Eight cells stand in a row, 49.8 mm apart, with live bars already welded on top. Your part is lowered over the bars to fence them from each other and from dropped tools. Datum: centre of the row, on top of the cans; x along the row.

- Seven bars, 77.8 x 30 x 2 mm, undersides at z 3 and, in their raised middles, at z 7, centred over the joints between cells. They alternate between y -61.5 and +61.5, starting and ending at -61.5. A thin lead is later screwed onto each raised middle; the screw's head reaches z 13.
- Two end tabs, 25 mm wide, on the poles at x ±174.3, y +61.5, leading outward. One of them, at either end, later gets a rubber boot 38 mm wide, its rim at z 14.5.
- A 14 x 24 mm gas vent on each cell at y 0; keep it open.
- Temperature sensors, 10 x 5 mm, glued to the cans at (-74.7, 31.75) and (74.7, -31.75).
- End plates at x ±198.7; cans 173.9 mm wide.

A bar 40 mm wide presses the part down along y 0 through foam. Up to 60 °C; it must not feed a fire. 6,000 a year.

The openings and fences make this a moulding, and 6,000 a year pays for the tool. PC-ABS V0 is flame retardant and shrinks little, which helps a long flat part stay flat.

The base is a 394 x 170 x 2 mm sheet lying on the cans. Its windows are 79.8 x 32 mm, 1 mm larger than the bars all round, so it drops over them after welding. The outer two are open at the ends for the tabs.

Each vent gets a 16 x 26 mm slot, again 1 mm clear. Two 16 x 10 mm windows leave room to glue on the sensors.

Ribs 1.5 mm thick and 12 mm high run along both sides of each row of bars, with a short cross rib in the gap between neighbours. They end at z 14, 9 mm above the bars' flat ends. They have 1° of draft and 0.6 mm root fillets. The middle stays flat for the foam.

The screws set the ribs' height. The raised middles reach z 9 and the screws on them z 13; ribs 6 mm high would end at z 8, and a spanner could lie across two bars and short them. At 12 mm the ribs stand 1 mm above the screws and 0.5 mm below the boot. Each thin lead bends up over a rib on its way out.

The part in FreeCAD (millimetres):

```python
"""Busbar carrier."""

import math

import FreeCAD as App
import Part
from FreeCAD import Vector

ROOT_R = 0.6
DRAFT = 1
CELLS = 8  # in the row
CELL_T = 47.8
POLE_Y = 61.5
VENT = (24, 14)
PAD_GAP = 2
CELL_PITCH = CELL_T + PAD_GAP
CELL_XS = [(i - (CELLS - 1) / 2) * CELL_PITCH for i in range(CELLS)]
JOINT_XS = [x + CELL_PITCH / 2 for x in CELL_XS[:-1]]
CARRIER_L, CARRIER_W, CARRIER_T, CARRIER_CORNER = 394, 170, 2, 3
RIB_T, RIB_H, RIB_L, LANE_W, CARRIER_PLAY = 1.5, 12, 380, 36, 1  # the ribs end 1 above the screws on the bars
BUSBAR_W = 30
BUSBAR_END = 14
BUSBAR_CORNER = 3
BUSBAR_L = CELL_PITCH + 2 * BUSBAR_END
HOLD_W = 40
SENSOR_WINDOW = (16, 10, 2)
SENSOR_Y = (HOLD_W / 2 + POLE_Y - LANE_W / 2) / 2


def flat(length, width, t, corner):
    sheet = Part.makeBox(length, width, t, Vector(-length / 2, -width / 2, 0))
    uprights = [e for e in sheet.Edges if abs(e.CenterOfMass.z - t / 2) < 0.01]
    return sheet.makeFillet(corner, uprights)


def slot(length, width, t):
    """A round-ended slot along y."""
    r = width / 2
    y = length / 2 - r
    outline = Part.Wire([
        Part.Arc(Vector(r, y, 0), Vector(0, y + r, 0), Vector(-r, y, 0)).toShape(),
        Part.LineSegment(Vector(-r, y, 0), Vector(-r, -y, 0)).toShape(),
        Part.Arc(Vector(-r, -y, 0), Vector(0, -y - r, 0), Vector(r, -y, 0)).toShape(),
        Part.LineSegment(Vector(r, -y, 0), Vector(r, y, 0)).toShape(),
    ])
    return Part.Face(outline).extrude(Vector(0, 0, t))


def drafted_rib(length, width, height):
    """A rib standing on z = 0, with draft on all four sides."""
    d = height * math.tan(math.radians(DRAFT))
    x, z = length / 2, width / 2
    # a wedge narrows along y, so it is turned upright
    wedge = Part.makeWedge(-x, 0, -z, -z + d, -x + d, x, height, z, z - d, x - d)
    return wedge.rotated(Vector(0, 0, 0), Vector(1, 0, 0), 90)


def row(count, pitch):
    return [(i - (count - 1) / 2) * pitch for i in range(count)]


SENSORS = [(CELL_XS[2], SENSOR_Y), (CELL_XS[-3], -SENSOR_Y)]

fences = [(x, -POLE_Y if i % 2 else POLE_Y) for i, x in enumerate(JOINT_XS)]
windows = [(x, -POLE_Y if i % 2 else POLE_Y) for i, x in enumerate(row(CELLS + 1, CELL_PITCH))]  # the outer two are open, for the end tabs

carrier = flat(CARRIER_L, CARRIER_W, CARRIER_T, CARRIER_CORNER)
rib = drafted_rib(RIB_L, RIB_T, RIB_H)
fence = drafted_rib(RIB_T, LANE_W, RIB_H)
ribs = [rib.translated(Vector(0, s * POLE_Y + v * LANE_W / 2, CARRIER_T)) for s in (-1, 1) for v in (-1, 1)]
ribs += [fence.translated(Vector(x, y, CARRIER_T)) for x, y in fences]
carrier = carrier.fuse(ribs).removeSplitter()

# all edges at the plate's top, but for its own outline
roots = []
for e in carrier.Edges:
    c = e.CenterOfMass
    if (abs(c.z - CARRIER_T) < 0.01
            and abs(c.x) < RIB_L / 2 + 1
            and abs(c.y) < POLE_Y + LANE_W / 2 + RIB_T):
        roots.append(e)
carrier = carrier.makeFillet(ROOT_R, roots)

vent = slot(VENT[0] + 2 * CARRIER_PLAY, VENT[1] + 2 * CARRIER_PLAY, CARRIER_T)
window = flat(BUSBAR_L + 2 * CARRIER_PLAY, BUSBAR_W + 2 * CARRIER_PLAY, CARRIER_T, BUSBAR_CORNER)
sensor_window = flat(SENSOR_WINDOW[0], SENSOR_WINDOW[1], CARRIER_T, SENSOR_WINDOW[2])
openings = [vent.translated(Vector(x, 0, 0)) for x in CELL_XS]
openings += [window.translated(Vector(x, y, 0)) for x, y in windows]
openings += [sensor_window.translated(Vector(x, y, 0)) for x, y in SENSORS]  # thermistors are glued to the cells here
carrier = carrier.cut(openings)

result = carrier
Part.show(result)
```
